A slide-in tray holds beam accessories under a treatment head. It is a 6.35 mm aluminium plate, 340 mm wide, with a 200 mm square opening, guided only along its two sides. The front strip is weak, and this part stiffens it.

- It lies under the tray, flush with the front edge.
- Two M6 screws come down through the tray, 90 mm either side of the middle, 15 mm behind that edge.
- Its front carries two M5 studs with 20 mm heads, 20 mm either side of the middle.
- Load: 15 kg on the tray, in any attitude.
- Room: 328 mm between the guides, 40 mm back from the front edge to the latches.
- Staff handle it daily.

Stiffness comes from height. A bar 30 mm deep and 40 mm high has about 88 times the second moment of the tray's 85 mm wide front strip. If the bar's stiffness ran the full 340 mm, 15 kg in the middle would bend it by about 0.01 mm; the bare strip would give nearly 1 mm.

It is sawn from aluminium 6061-T6, which keeps a tray that is lifted by hand light. The length of 250 mm covers the weak middle and stays well clear of the guides.

Two M6 threads, 12 mm deep, take the tray's screws from above. Two M5 threads in the front take the studs. The long edges are rounded by 3 mm for the hands. The edges round the two sawn ends are chamfered by 1 mm: left sharp, they can cut a hand that takes hold there. All the threads are drilled in a jig.

The model, in OpenSCAD:

```openscad
// Tray bar. The origin is its middle, 15 behind the tray's front edge and 20 below the tray; the front looks toward -y, and z points up to the tray.

$fn = 96;
eps = 0.01;

PITCH = [[3, 0.5], [4, 0.7], [5, 0.8], [6, 1], [8, 1.25], [10, 1.5], [12, 1.75], [16, 2], [20, 2.5], [24, 3]];  // ISO 261
TRAY_BAR_L = 250;
TRAY_BAR_W = 30;
TRAY_BAR_H = 40;
TRAY_BAR_ROUND = 3;
TRAY_BAR_CHAMFER = 1;  // round both sawn ends, for the hands
TRAY_BAR_SCREWS = [[-90, 0], [90, 0]];
TRAY_STUDS = [[-20, 0], [20, 0]];

module top(points, z) {
    for (p = points) translate([p[0], p[1], z]) children();
}

module front(points, y) {
    for (p = points) translate([p[0], y, p[1]]) rotate([90, 0, 0]) children();
}

// Blind threads; the core hole runs three pitches further and ends in the drill's point.
module tap(d, deep) {
    pitch = lookup(d, PITCH);
    core = (d - pitch) / 2;
    end = deep + 3 * pitch;
    rotate_extrude()
        polygon([
            [0, eps], [d / 2, eps], [d / 2, -deep], [core, -deep],
            [core, -end], [0, -end - 0.6 * core]
        ]);
}

module bar_slice(length, inset) {
    rotate([90, 0, 90])
        linear_extrude(height = length, center = true)
            offset(r = TRAY_BAR_ROUND - inset)
                square([TRAY_BAR_W - 2 * TRAY_BAR_ROUND, TRAY_BAR_H - 2 * TRAY_BAR_ROUND], center = true);
}

difference() {
    hull() {
        bar_slice(TRAY_BAR_L - 2 * TRAY_BAR_CHAMFER, 0);
        bar_slice(TRAY_BAR_L, TRAY_BAR_CHAMFER);
    }
    top(TRAY_BAR_SCREWS, TRAY_BAR_H / 2) tap(6, 12);
    front(TRAY_STUDS, -TRAY_BAR_W / 2) tap(5, 12);
}
```
